A tow tractor's rear wheel turns on a fixed axle that is held at both ends and put in from outside. All distances run inboard from the outer face of the guard plate, which is 8 mm thick with a 38 mm hole. Two bearings of 30 mm bore and two spacers fill the space from 25 to 123 mm; a chassis wall with a 30 mm hole follows, from 123 to 133 mm. Behind it lies an open box where a spanner fits. The axle must clamp bearings, spacers and wall together with 50 kN. The wheel bears 3 kN at 57.5 mm, twice that over bumps. A flat cap closes the guard's outer face. At two a tractor, 400 are made a year.

I make the axle a large bolt. A head of 37.92 mm fills the guard's hole, its shoulder at 25 mm presses on the outer bearing, and an M20 thread takes a nut and washer inside the box. The washer is hardened, 50 mm across and 6 mm thick, since it has to bridge the wall's 30 mm hole; a common M20 washer, 37 mm across and 3 mm thick, would dish into it.

The 29.98 mm seat ends at 131 mm, 2 mm short of the wall's inner face, so the washer pulls on the wall and not on the axle's step. Carried at both ends, the seat bends at only 45 MPa under 6 kN. The clamping is harder on it: in the 16.4 mm thread relief, 50 kN makes 237 MPa, which would bring mild steel to its yield point. Hence 42CrMo4, turned between chuck and centre and zinc plated.

The head stops 0.5 mm below the guard's face, so the cap lies flat. Two 6 mm holes in it take a pin spanner, which holds the axle while the nut is tightened.

The model, in FreeCAD:

```python
"""Rear axle. z = 0 is the guard plate's outer face, and inboard is -z."""

import FreeCAD as App
import Part
from FreeCAD import Vector

HALF = 395
WALL = 10
TOWER_HALF = 272
TOWER_IN = TOWER_HALF - WALL
TRACK = 675
B6206 = (30, 62, 16)
REAR_HUB_W, AXLE_HEAD, AXLE_THREAD, AXLE_PLAY = 65, 38, 20, 0.08  # both of the axle's holes are drilled in line after welding
AXLE_NUT_END, AXLE_RELIEF = 38, 4  # beyond the bearing seat
AXLE_PIN_HOLES = [(-11, 0), (11, 0)]
SEAT = 0.02  # a bearing's or gear's seat is this much under size where it slides on
AXLE_SHOULDER = HALF - (TRACK + REAR_HUB_W) / 2
AXLE_STEP = HALF - TOWER_IN - 2
REAR_AXLE = [(0, -AXLE_STEP - AXLE_NUT_END), (AXLE_THREAD / 2, -AXLE_STEP - AXLE_NUT_END, 2), (AXLE_THREAD / 2, -AXLE_STEP - AXLE_RELIEF), (8.2, -AXLE_STEP - AXLE_RELIEF), (8.2, -AXLE_STEP), (B6206[0] / 2 - SEAT / 2, -AXLE_STEP, 1),
             (B6206[0] / 2 - SEAT / 2, -AXLE_SHOULDER), ((AXLE_HEAD - AXLE_PLAY) / 2, -AXLE_SHOULDER, 1), ((AXLE_HEAD - AXLE_PLAY) / 2, -0.5, 1), (0, -0.5)]


def chamfered(section):
    """A turned section with its chamfers as corners of their own."""
    corners = []
    for before, corner, after in zip(section[-1:] + section, section, section[1:] + section[:1]):
        p = Vector(corner[0], 0, corner[1])
        if len(corner) > 2:
            for other in (before, after):
                along = (Vector(other[0], 0, other[1]) - p).normalize()
                corners.append(p + along * corner[2])
        else:
            corners.append(p)
    return corners


def turn(section):
    corners = chamfered(section)
    face = Part.Face(Part.makePolygon(corners + corners[:1]))
    return face.revolve(Vector(0, 0, 0), Vector(0, 0, 1), 360)


def rods(diameter, z0, z1, spots=((0, 0),)):
    return [Part.makeCylinder(diameter / 2, abs(z1 - z0), Vector(x, y, min(z0, z1))) for x, y in spots]


axle = turn(REAR_AXLE)
for hole in rods(6, 0, -8, AXLE_PIN_HOLES):  # for a pin spanner
    axle = axle.cut(hole)

result = axle
Part.show(result)
```
